- Carries two valve rockers and holds two valve bodies down in a refrigerator's valve plate. 600 a year.
- Datum: plate face, z up; origin midway between the valves; x along the camshaft.
- Valve bodies at (-4.5, -10) and (4.5, 10): 10 mm noses stand up through the part, and 15.25 mm collars lie level with the face. Each pushes up with at most about 250 N.
- Rockers: 5 mm thick, on 3 mm pins along x, at z 32.5 above (-4.5, 18) and (4.5, -18). Each pin is pressed down with about 60 N.
- M4 threads in the plate at (-9, 8) and (9, -8).
- A gas outlet, 5 mm wide, at (4.5, 0) must stay open.
- Room: a round chamber of 33 mm radius about (-14.5, 0). The cams sweep a radius of 18 mm about the line y 0, z 53.5.
- Dry helium.

One piece sets both pivots relative to both valves, so it is milled from solid 6061. The loads are small: 60 N on a 3 mm pin in two 2.5 mm cheeks is 4 MPa.

The foot is 5 mm thick and 27 x 43 mm. Its corners are cut off, because a square corner at (13.5, 21.5) would lie 35 mm from the chamber's centre and hit the wall. Holes of 10.2 mm let the noses through while the foot presses on the collars. A 5 mm hole keeps the outlet open, and two 4.5 mm holes take the screws.

Two posts, 10.2 x 7 mm, rise to z 36.5. Each has a slot 5.2 mm wide and 9.5 deep, which guides the rocker with 0.2 mm of play. The pin holes are 2.98 mm, so the pins press in, and both cheeks are reamed in line. The slots are open at the top, so the rockers drop in after the foot is screwed down.

CAD program (FreeCAD, mm):

```python
"""Rocker bracket. Holds both valve bodies down, and carries each rocker in a fork."""

import FreeCAD as App
import Part
from FreeCAD import Vector

M3, M4, M5, M6 = (3, 0.5), (4, 0.7), (5, 0.8), (6, 1)
CLEAR = {M3: 3.4, M4: 4.5, M5: 5.5, M6: 6.6}
SLIP = 0.1
PIN_FIT = 0.02
B6804 = (20, 32, 7, 23.8)
Z_BASE = 359
PIN_D = 3
PLATE_T = 29
Z_CASE = Z_BASE + PLATE_T
HEAD_H = 107
Z_MOTOR = Z_CASE + HEAD_H / 2
CRANK_T = 7
X_CRANK = 6
ECCENTRICITY, ECCENTRIC_L, ECCENTRIC_RIM = 2, 8.5, (22, 1)
X_CAMS = X_CRANK + CRANK_T + ECCENTRIC_L
CAM_OFFSET, VALVE_Y, PIVOT_Y = ECCENTRIC_RIM[1] + B6804[2] / 2, 10, 18
INLET_AT, EXHAUST_AT = (X_CAMS - CAM_OFFSET, -VALVE_Y), (X_CAMS + CAM_OFFSET, VALVE_Y)
OUTLET_AT = (EXHAUST_AT[0], 0)
OUTLET_D = 5
VALVE_NOSE = (10, 19)
ROCKER_H = 8
Z_PIVOT = Z_MOTOR - B6804[1] / 2 - ECCENTRICITY / 2 - ROCKER_H / 2
BRACKET_W, BRACKET_T, POST_W, POST_T, FORK = 27, 5, 10.2, 7, (5.2, 9.5)
BRACKET_SCREWS = [(-9, 8), (9, -8)]


def holes(shape, z, places, *steps):
    """Stepped holes down into a face at height z, each step (diameter, depth from the face)."""
    return shape.cut([Part.makeCylinder(d / 2, depth, Vector(u, v, z - depth))
                      for u, v in places for d, depth in steps])


POSTS, POST_H = [(-CAM_OFFSET, PIVOT_Y), (CAM_OFFSET, -PIVOT_Y)], Z_PIVOT - Z_CASE + ROCKER_H / 2
*VALVE_HOLES, OUTLET_HOLE = [(x - X_CAMS, y) for x, y in (INLET_AT, EXHAUST_AT, OUTLET_AT)]

x, y = CAM_OFFSET + POST_W / 2, PIVOT_Y + POST_T / 2
half = [(x, -y), (BRACKET_W / 2, POST_T - y), (BRACKET_W / 2, y - POST_T), (x, y)]
outline = [Vector(u, v, 0) for u, v in half + [(-u, -v) for u, v in half]]
p = Part.Face(Part.makePolygon(outline + outline[:1])).extrude(Vector(0, 0, BRACKET_T))

posts, cuts = [], []
for u, v in POSTS:
    posts.append(Part.makeBox(POST_W, POST_T, POST_H, Vector(u - POST_W / 2, v - POST_T / 2, 0)))
    cuts.append(Part.makeBox(FORK[0], POST_T, 2 * FORK[1],
                             Vector(u - FORK[0] / 2, v - POST_T / 2, POST_H - FORK[1])))
    cuts.append(Part.makeCylinder((PIN_D - PIN_FIT) / 2, POST_W,
                                  Vector(u - POST_W / 2, v, Z_PIVOT - Z_CASE), Vector(1, 0, 0)))
p = p.fuse(posts).removeSplitter().cut(cuts)

p = holes(p, BRACKET_T, VALVE_HOLES, (VALVE_NOSE[0] + 2 * SLIP, BRACKET_T))
p = holes(p, BRACKET_T, BRACKET_SCREWS, (CLEAR[M4], BRACKET_T))
p = holes(p, BRACKET_T, [OUTLET_HOLE], (OUTLET_D, BRACKET_T))

result = p.removeSplitter()
Part.show(result)
```
